Please design the flexible gear of a strain wave unit: 200 teeth that a turning cam presses into a rigid ring of 202. Its other end stays fixed to the housing. Heights are from the housing's rear face, positive into the unit.

The rigid ring has 0.4 module, 20 degree teeth, profile shift 1.625, tips on radius 40.86 and roots on 41.45, from 22.4 to 39.4 mm. The cam's ball bearing is 79.18 mm outside, from 27.0 to 38.8 mm, and lifts the wall 0.4 mm at two opposite places. The main bearing's ring, bore 85 mm, starts at 2.4 mm.

The housing is 142 mm outside. It has a 122 mm recess, 1.4 deep, with a 116 x 2 O-ring that this part presses into a groove whose floor is at 2.7 mm, 12 M5 bolts on a 132 mm circle, and six M3 threads on that circle, in the middle of every second gap between bolts. A customer's flange closes the back with a 116 x 2 O-ring.

Torque is 178 Nm rated and 433 peak, with 4,000 flexings a minute for 10,000 hours, in grease. Yearly need: 5,000.

The wall must bend thousands of millions of times and still carry 433 Nm. I make it a hat: a 0.4 mm tube, a diaphragm and a 3.6 mm rim that the housing's bolts clamp. Shear in the tube is 433,000 / (2 pi x 39.8² x 0.4) = 109 MPa at peak. The diaphragm thins from 0.4 to 0.3 mm on a 96 mm circle, which takes bending off its edges, and it meets the tube in a 3 mm radius.

The teeth are 15 mm wide on an 81.3 mm pitch circle. Their tips clear the rigid ring's by 0.016 mm while the part is round, so it slides in. Bent, the tube cones; the gaps are therefore sunk at both ends, so that the flanks bear along the face.

The rim is flat from 115 mm out for the O-ring, with countersunk screw holes. It is 42CrMo4: forged, turned, hardened to 43 HRC, hobbed, ground and peened. The tooth roots remain the weak place and need a fatigue test.

The model, in CadQuery:

```python
"""Flexspline. z = 0 on the rim's rear face, 3.6 mm behind the housing's: rim, pilot, diaphragm, tube and tooth band in one piece."""

import math
import cadquery as cq

EDGE = 0.5  # chamfer on outer edges
LEAD = 0.3  # lead-in on pilots, seats and holes
PILOT = 0.02  # clearance on diameter between ground faces, off the shaft
flex_teeth = 200
pitch_d = 81.3
module = 0.4
shift = (pitch_d / module - flex_teeth) / 2
pressure_angle = 20  # involute flanks
addendum = 0.48 * module
flex_dedendum = 1.25 * module
rear_offset, crest_offset, mouth_offset = -0.06, 0.03, -0.08
crest_from_mouth = 9
flex_tip_r, flex_root_r = pitch_d / 2 + addendum, pitch_d / 2 - flex_dedendum
outer_d = 142
outer_width = 24.4  # from the housing's front face back to its seam with the rim
outer_circle, outer_holes = 132, 12
bolt_hole = 5.5
rim_pilot_d = 122
rim_pilot = 1.2
rim_screws = 6
flex_bore, flex_front_at = 79.2, 14.5  # the mouth stands 14.5 out from the housing's front face
flex_wall = 0.4  # the tube, and the diaphragm at both its edges
waist_d, waist_wall = 96, 0.3  # the diaphragm thins toward its middle, which takes the bending off knee and root
rim_width, rim_bore, rim_hole = 3.6, 114, 3.4  # the rear face is flat from 115 out, for the host's O-ring 116 x 2
rim_mouth = 7.1
knee_r, root_r = 3, 1.5  # tube to diaphragm, diaphragm to rim
tooth_width, tooth_lead, tooth_runout = 15, 1.2, 3
flex_at = -outer_width - rim_width
flex_length = flex_front_at - flex_at
tooth_path = [(rear_offset, flex_length - tooth_width), (crest_offset, flex_length - crest_from_mouth), (mouth_offset, flex_length)]  # (offset, z)
flex_pitch = 360 / flex_teeth


def polar(r, angle):
    return r * math.cos(math.radians(angle)), r * math.sin(math.radians(angle))


def half_section(points, radii=()):
    """A half section through (r, z) points, with (corner, radius) pairs rounded."""
    section = cq.Sketch().polygon([*points, points[0]])
    for corner, radius in radii:
        section = section.reset().vertices(cq.selectors.NearestToPointSelector((*corner, 0))).fillet(radius)
    return section.reset()


def half_angle(count, r):
    """Half the angle of a shifted tooth, or of an internal gear's gap, on a radius."""
    alpha, reference_r = math.radians(pressure_angle), module * count / 2
    base_r, thickness = reference_r * math.cos(alpha), module * (math.pi / 2 + 2 * shift * math.tan(alpha))
    roll = math.acos(base_r / r)
    return math.degrees(thickness / (2 * reference_r) + math.tan(alpha) - alpha - math.tan(roll) + roll)


def gear_outline(count, low_r, high_r, phase=0):
    """Shifted teeth between two radii."""
    return [polar(r, phase + 360 * k / count + side * half_angle(count, r))
            for k in range(count) for r, side in ((low_r, -1), (high_r, -1), (high_r, 1), (low_r, 1))]


outer_bolts = [polar(outer_circle / 2, (k + 0.5) * 360 / outer_holes) for k in range(outer_holes)]
rim_screw_spots = [polar(outer_circle / 2, (k + 0.5) * 360 / rim_screws) for k in range(rim_screws)]


def flex_outside():
    """The flexspline's thin wall from outside, from the tooth band's foot to the rim's pilot, and its knee."""
    tube, front = flex_bore / 2 + flex_wall, rim_width + rim_pilot
    knee = (tube, front + flex_wall - waist_wall)
    return ([(tube, flex_length - tooth_width - tooth_runout), knee, (waist_d / 2, front), ((rim_pilot_d - PILOT) / 2 - LEAD, front)],
            [(knee, knee_r)])


def flex_inside():
    """The flexspline's hollow side, from the rim's rear face to the mouth, and its root and knee."""
    recess, bore, front = rim_bore / 2, flex_bore / 2, rim_width + rim_pilot
    root, knee = (recess, front - flex_wall), (bore, front - waist_wall)
    return ([(recess + EDGE, 0), (recess, EDGE), root, (waist_d / 2, front - waist_wall), knee, (bore, flex_length)],
            [(root, root_r), (knee, knee_r + flex_wall)])


def tooth_gap():
    """One gap between the flexspline's teeth, along the corrected lead and out through the band's rear slope."""
    flanks = gear_outline(flex_teeth, flex_root_r, flex_tip_r + 0.1, phase=-flex_pitch / 2)[2:6]
    sections = [cq.Wire.makePolygon([cq.Vector(x + offset, y, z) for x, y in flanks[::-1]], close=True)
                for offset, z in [(rear_offset, flex_length - tooth_width - tooth_runout), *tooth_path]]
    return cq.Solid.makeLoft(sections, True)


r, pilot, tube, top = outer_d / 2, (rim_pilot_d - PILOT) / 2, flex_bore / 2 + flex_wall, flex_length
front, band = rim_width + rim_pilot, top - tooth_width
(outside, outside_radii), (inside, inside_radii), gap = flex_outside(), flex_inside(), tooth_gap()
profile = half_section([
    (tube, top), (flex_tip_r, top - tooth_lead), (flex_tip_r, band), *outside,
    (pilot, front - LEAD), (pilot, rim_width), (r - LEAD, rim_width), (r, rim_width - LEAD),
    (r, EDGE), (r - EDGE, 0), *inside], outside_radii + inside_radii)
rim_front = cq.Workplane("XY", origin=(0, 0, rim_width))
rim_rear = cq.Workplane(cq.Plane((0, 0, 0), (1, 0, 0), (0, 0, -1)))  # seen from behind, y runs down
gaps = (
    cq.Workplane("XY")
    .polarArray(0, flex_pitch / 2, 360, flex_teeth)
    .eachpoint(lambda loc: gap.moved(loc))
)
flexspline = (
    cq.Workplane("XZ")
    .placeSketch(profile)
    .revolve(360, (0, 0, 0), (0, 1, 0))
    .copyWorkplane(rim_front)
    .pushPoints(outer_bolts)
    .hole(bolt_hole)
    .copyWorkplane(rim_rear)
    .pushPoints([(x, -y) for x, y in rim_screw_spots])
    .cskHole(rim_hole, rim_mouth, 90)
    .cut(gaps)
)

result = flexspline
```
